- Outer panel of a toy truck's cab door. It rides on a carrier that swings out as a robot's arm.
- Datum: the truck's middle plane, at the door's front edge and the front tyres' foot (the middle tyres stand 1.5 lower). Sizes run back, up and out.
- Skin: flush with the cab front, 45 mm out at 38 up. It leans in by 2.3° and closes to 41.8 out at 71 back.
- Carrier seats, facing outwards at 34.5 out: 57 back, 68 up; and 13 back, 57 up.
- The carrier's dark window pad shows from 46 back to the front edge, between 76 and 91 up, and from 71.5 up near the front.
- Wheel arch below, in one piece with the carrier: its edge is 53.6 up from 57 to 36 back, then rounds off and falls to 41.7 by 17 back.
- Roof edge at 96.7 up; rear wall about 71 back.
- Ahead: the cab front, 0.5 off, to 71 up. Above it the edges of windscreen and roof lean back, to 3.9 back at 96.7 up.
- Mirror pegs, 2.75 mm: 6.7 back, at 93.8 and 66 up.
- Load: a 3 N push; 60,000 a year.

This is an outer panel, so its screws are kept behind it: two bosses reach in to the carrier's seats and take screws from inside. The panel is ABS, 1.8 mm thick. It is drawn sideways, with its face in a polished cavity and the bosses in the core. The rear boss's screw hole is 5.45 mm deep. In the front boss, which is longer, such a hole would end 3.7 mm under that face, twice the wall, and leave a sink mark on it. So the front hole goes 7.5 mm deep, which leaves 1.65.

Its upper edge keeps 0.4 mm from the roof, so the arm can leave without rubbing. The 0.3 mm to the wheel arch only takes up the scatter of the mouldings, as the arch swings out with the door. The window is a plain opening that the dark pad fills. It runs out through the front edge, which leaves the strip above it, 5.3 mm high, free at its front end. The cemented mirror ties that strip to the panel below.

The upper mirror peg has a round 2.8 mm hole and sets the mirror's place. The lower hole is a slot with 0.3 mm more room up and down, as two round holes would fight over the pegs' spacing. Seams, louvres and handle are shallow relief that draws with the face.

The model, in CadQuery:

```python
"""Right door. x runs forward from the truck's tail, with the door's front edge at 238; y runs to the left, and z up from the front tyres' foot.
It is drawn as the left door and mirrored at the end."""

import math
import cadquery as cq

WALL = 1.8  # outer panels
DRAFT = 0.6  # degrees
SLOPE = math.tan(math.radians(DRAFT))
PILOT = 1.8
BOSS = 5
CAB_PLAN = [(150, 41), (238, 45)]  # at z = 38
CAB_LEAN = 2.3
DOOR_FRONT = 238
BELT = 71.3
VISOR = 92
GUTTER = 96.7
MIRROR_X, MIRROR_PEGS, MIRROR_PEG = 231.3, (93.8, 66), 2.8
MIRROR_SLOT = 0.3  # the upper peg locates the mirror; the lower one has this much room each way in a slot under its flange
WINDOW = [(191.5, 75.8, 2), (192.3, 91, 2), (240, 91), (240, BELT), (227, BELT, 3), (222, 75.8, 4)]
DOOR_SCREWS = [(181, 68), (225, 57)]
DOOR_PILOTS = (5.45, 7.5)  # depths of their holes; the front one goes deeper, so that no thick spot sinks the face
DOOR_SEAT = 34.5


def outline(corners, y, inset=0.0):
    """A wire at that y from its corners, (x, z) or (x, z, radius); inset moves all edges of an anticlockwise one inward."""
    points = [cq.Vector(c[0], c[1]) for c in corners]
    runs = []
    for k, p in enumerate(points):
        come, go = (p - points[k - 1]).normalized(), (points[(k + 1) % len(points)] - p).normalized()
        turn = math.atan2(come.cross(go).z, come.dot(go))
        along = come + go
        inward = cq.Vector(-along.y, along.x).normalized()
        p, sense = p + inward * (inset / math.cos(turn / 2)), math.copysign(1, turn)
        if len(corners[k]) > 2:
            radius = corners[k][2] - sense * inset
            reach = radius * abs(math.tan(turn / 2))
            runs.append([p - come * reach, p + inward * (sense * radius * (1 / math.cos(turn / 2) - 1)), p + go * reach])
        else:
            runs.append([p])
    start = runs[-1][-1]
    wire = cq.Workplane("XZ", origin=(0, y, 0)).moveTo(start.x, start.y)
    for run in runs:
        wire = wire.lineTo(run[0].x, run[0].y)
        if len(run) > 1:
            wire = wire.threePointArc(run[1], run[2])
    return wire.close()


def rect(u0, u1, v0, v1, radius):
    return [(u0, v0, radius), (u1, v0, radius), (u1, v1, radius), (u0, v1, radius)]


def prism(corners):
    """An outline extruded through the door's side."""
    return outline(corners, 47).extrude(10)


def pilot(at, depth):
    """The hole for a tapping screw, with a lead-in chamfer at its mouth."""
    r, reach, lead = (PILOT + 0.05) / 2, 0.3, 0.3
    return (
        cq.Workplane("XY", origin=(at[0], DOOR_SEAT, at[1]))
        .polyline([(0, -reach), (r + lead, -reach), (r + lead, 0), (r, lead), (r - SLOPE * depth, depth), (0, depth)])
        .close()
        .revolve(360, (0, 0, 0), (0, 1, 0))
    )


def cab_skin(inset):
    """The cab's left side, moved in by inset."""
    (x0, y0), (x1, y1) = CAB_PLAN
    plane = cq.Plane(origin=(x0, y0, 38), xDir=(y0 - y1, x1 - x0, 0), normal=(x1 - x0, y1 - y0, 0))
    height = 98 - 38
    lean = height * math.tan(math.radians(CAB_LEAN))
    return cq.Workplane(plane).polyline([(-20, 0), (-inset, 0), (-inset - lean, height), (-20, height)]).close().extrude(100)


def arch_line(gap):
    """Where door and fender meet, from the rear to the front."""
    return [(178, 50.5 + gap), (180.5, 53.6 + gap), (208 + gap, 53.6 + gap, 16), (221 + gap, 41.7 + gap), (DOOR_FRONT, 41.7 + gap)]


def groove(corners, depth=0.5):
    return prism(corners).cut(cab_skin(depth))


def relief(corners, height):
    return prism(corners).intersect(cab_skin(-height)).cut(cab_skin(1))


shape = [(166.6, 50.9, 1), *arch_line(0.3), (DOOR_FRONT, BELT), (236, VISOR - 0.2), (233.9, GUTTER - 0.4), (169.1, GUTTER - 0.4, 1)]
blank = cq.Solid.makeLoft([outline(shape, 36).val(), outline(shape, 47, (47 - 36) * SLOPE).val()], True)
door = cq.Workplane(obj=blank).intersect(cab_skin(0)).cut(cab_skin(WALL)).cut(prism(WINDOW))

# louvres and locker
for z in (77.5, 81.5, 85.5, 89.5):
    door = door.union(relief(rect(171, 181.5, z, z + 1.8, 0.8), 0.5))
door = door.union(relief([(169.8, 54.5, 1.5), (180.2, 55, 1.5), (180.6, 69.5, 1.5), (170.4, 69.5, 1.5)], 0.5))
door = door.union(relief(rect(236, DOOR_FRONT - 0.3, 43, 66, 0.8), 0.5))

for x, z in DOOR_SCREWS:
    boss = cq.Workplane("XZ", origin=(x, 44, z)).circle((BOSS + 0.2) / 2).extrude(44 - DOOR_SEAT, taper=DRAFT)
    door = door.union(boss.intersect(cab_skin(0.9)))

# panel seams
door = door.cut(groove([(181.8, 52), (182.6, 52), (183.8, 98), (183, 98)]))
door = door.cut(groove([(198.3, 52), (199.1, 52), (200, 98), (199.2, 98)]))
door = door.cut(groove(rect(186.5, 195.5, 57.5, 65, 2), 0.7))
door = door.cut(groove(rect(200, 206.5, 57, 65.5, 1.5), 0.7))

for at, depth in zip(DOOR_SCREWS, DOOR_PILOTS):
    door = door.cut(pilot(at, depth))

mirror_face = cq.Workplane("XZ", origin=(MIRROR_X, 47, 0))
door = door.cut(mirror_face.center(0, MIRROR_PEGS[0]).circle(MIRROR_PEG / 2).extrude(9))
mirror_face = cq.Workplane("XZ", origin=(MIRROR_X, 47, 0))
door = door.cut(mirror_face.center(0, MIRROR_PEGS[1]).slot2D(MIRROR_PEG + 2 * MIRROR_SLOT, MIRROR_PEG, 90).extrude(9))

door = door.union(relief(rect(202.3, 204.2, 57.8, 64.7, 0.8), 0.4))  # handle

result = door.mirror("XZ")
```
